- Carries three sliding vanes round an oil-sealed vacuum pump chamber at 2,800 rpm, driven with 2.6 N·m.
- Chamber: 76 mm bore, 65 mm long between flat iron faces. The shaft axis lies 3.96 mm off the bore axis, and 0.04 mm must remain at the closest point.
- Shaft: 17.98 mm, entering from one end. Its key is 6 mm wide, stands 2.5 mm proud and runs from 4 to 29 mm inside that end.
- The shaft grows with heat, so it must not push the rotor against a face.
- Vanes: 4 mm thick, 20 mm high, 64.85 mm long. They follow the bore by centrifugal force and need oil behind them.
- Each end face has an oil-filled recess, 44 mm across, on the shaft axis.
- 3,000 a year.

The chamber sets the diameter: 2 × (38 − 3.96 − 0.04) = 68 mm. A length of 64.92 mm leaves 0.04 mm of oil film at each end. The 18 mm bore slides on the shaft, so the rotor finds its own place between the faces.

It is C45 bar, turned, with milled slots and a broached keyway, then ground. The key carries 2.6 N·m / 9 mm = 290 N, which is light work for this steel.

The slots are 4.1 mm wide for 0.1 mm of play, and set 12 mm off centre. They pass beside the shaft and reach 24.8 mm deep. A radial slot with the same 3.2 mm wall to the bore would reach about 22 mm. At full stroke about 11 mm of the vane is still held. The slot roots open into the recesses in the end faces, so oil fills the space behind the vanes.

CAD program (CadQuery, mm):

```python
"""Rotor."""

import cadquery as cq

ROTOR_D = 68
CHAMBER_L = 65
END_GAP = 0.04
VANE_T = 4
VANE_PLAY = 0.1
VANE_ANGLES = (0, 120, 240)
SLOT_OFFSET = 12
SLOT_FLOOR = 7
ROTOR_BORE, KEYWAY = 18, 6.05  # the rotor slides on its key and floats between the end faces
KEY_RISE = 2.8
ROTOR_L = CHAMBER_L - 2 * END_GAP

rotor = (
    cq.Workplane("XY")
    .circle(ROTOR_D / 2)
    .circle(ROTOR_BORE / 2)
    .extrude(ROTOR_L / 2, both=True)
)

keyway = cq.Workplane("XY").box(
    ROTOR_BORE / 2 + KEY_RISE, KEYWAY, CHAMBER_L, centered=(False, True, True)
)
rotor = rotor.cut(keyway)

slot = (
    cq.Workplane("XY")
    .box(ROTOR_D, VANE_T + VANE_PLAY, CHAMBER_L, centered=(False, True, True))
    .translate((SLOT_FLOOR, SLOT_OFFSET, 0))
)
for a in VANE_ANGLES:
    rotor = rotor.cut(slot.rotate((0, 0, 0), (0, 0, 1), a))

result = rotor
```
